- A wrist joint in a worn suit turns about two crossed axes. This part links them.
- Datum: where the first axis meets the forearm's centre line; x to the fingers, z out from the back of the hand.
- First axis: along z at x = 0. The cup that turns on it has its face at z = −5.5.
- Second axis: along y at x = 20, z = −17. Its cup has its face at y = −5.5 on right hands and y = +5.5 on left hands.
- Each cup turns on a plain steel shaft of 7.53 mm, of which 8 mm is there to be held by this part.
- Each cup's face has an arc slot 2 mm deep, at 8.8 mm radius, for a 2.5 mm stop pin 6 mm long. The pins stand toward +x on the first axis, and 15° below +x on the second.
- Load: 2.5 N m on either axis or stop.
- 40 a year, for both hands together.

The shafts have no heads, so the part has to grip them. They are pressed into 7.5 mm bores, an interference of 0.03 mm. If the aluminium took all of it, the hoop stress would be 0.03/7.5 × 71,000 = 284 MPa. That is about where 6061 yields, so I mill the part from 7075.

It is a flat piece, 10 mm thick, so one outline gives its shape: a disc of 11 mm radius round the second axis, and a block back under the first. Its faces stand 0.5 mm off both cups.

The second bore goes right through, with a lead-in on each side, so the shaft can enter from either face and one part serves both hands. The first bore is blind, 8.5 mm deep, and leaves 3.5 mm below it.

Stop pins are pressed into 2.48 mm holes. At 8.8 mm radius, 2.5 N m puts 284 N on a pin.

The part in CadQuery (millimetres):

```python
"""Knuckle."""

import math
import cadquery as cq

WRIST_AHEAD, WRIST_DROP = 20, 17
FLEXION_MID = 15
LEAD_IN = 0.3
DOWEL_PRESS = 0.02
SMALL_STOP_PIN = 2.5
TANG_FILLET = 3.5
STOP_DEEP = 4
WRIST_STOP_RADIUS = 8.8
WRIST_SHAFT_D = 7.5
WRIST_SHAFT_IN = 8
KNUCKLE_FACE, KNUCKLE_THICK, KNUCKLE_TAIL, KNUCKLE_TAIL_HIGH = 6, 10, 6, 12
KNUCKLE_R = WRIST_DROP - KNUCKLE_FACE


def polar(radius, angle):
    return radius * math.cos(math.radians(angle)), radius * math.sin(math.radians(angle))


def pin_hole(d):
    """The reamed hole into which a dowel is pressed."""
    return round(d - DOWEL_PRESS, 2)


def knuckle_body():
    """Seen along the flexion axis, with the deviation axis at x = 0."""
    tail_bottom = -KNUCKLE_FACE - KNUCKLE_TAIL_HIGH
    notch_x = WRIST_AHEAD - math.sqrt(KNUCKLE_R**2 - (tail_bottom + WRIST_DROP) ** 2)
    return (
        cq.Workplane("XZ")
        .moveTo(-KNUCKLE_TAIL, -KNUCKLE_FACE)
        .lineTo(WRIST_AHEAD, -KNUCKLE_FACE)
        .threePointArc((WRIST_AHEAD + KNUCKLE_R, -WRIST_DROP), (notch_x, tail_bottom))
        .lineTo(-KNUCKLE_TAIL, tail_bottom)
        .close()
        .extrude(KNUCKLE_THICK / 2, both=True)
        .edges("|Y").edges("<X").fillet(1.5)
        .edges("|Y").edges(cq.selectors.NearestToPointSelector((notch_x, 0, tail_bottom))).fillet(TANG_FILLET)
    )


FLEXION_PIN = tuple(a + b for a, b in zip((WRIST_AHEAD, -WRIST_DROP), polar(WRIST_STOP_RADIUS, -FLEXION_MID)))

side = cq.Workplane("XZ", origin=(0, -KNUCKLE_THICK / 2, 0))
top = cq.Workplane("XY", origin=(0, 0, -KNUCKLE_FACE))

# The wrist shaft's bore, with a lead-in at both mouths
knuckle = (
    knuckle_body()
    .copyWorkplane(side)
    .pushPoints([(WRIST_AHEAD, -WRIST_DROP)])
    .hole(WRIST_SHAFT_D)
    .edges("%CIRCLE")
    .filter(lambda e: abs(e.radius() - WRIST_SHAFT_D / 2) < 0.01)
    .chamfer(LEAD_IN)
)

# The flexion stop pin
knuckle = knuckle.copyWorkplane(side).pushPoints([FLEXION_PIN]).hole(pin_hole(SMALL_STOP_PIN))

# The deviation shaft and its stop pin, from the top face
knuckle = (
    knuckle.copyWorkplane(top)
    .pushPoints([(0, 0)])
    .cskHole(WRIST_SHAFT_D, WRIST_SHAFT_D + 2 * LEAD_IN, 90, WRIST_SHAFT_IN + 0.5)
    .copyWorkplane(top)
    .pushPoints([(WRIST_STOP_RADIUS, 0)])
    .hole(pin_hole(SMALL_STOP_PIN), STOP_DEEP + 0.5)
)

result = knuckle
```
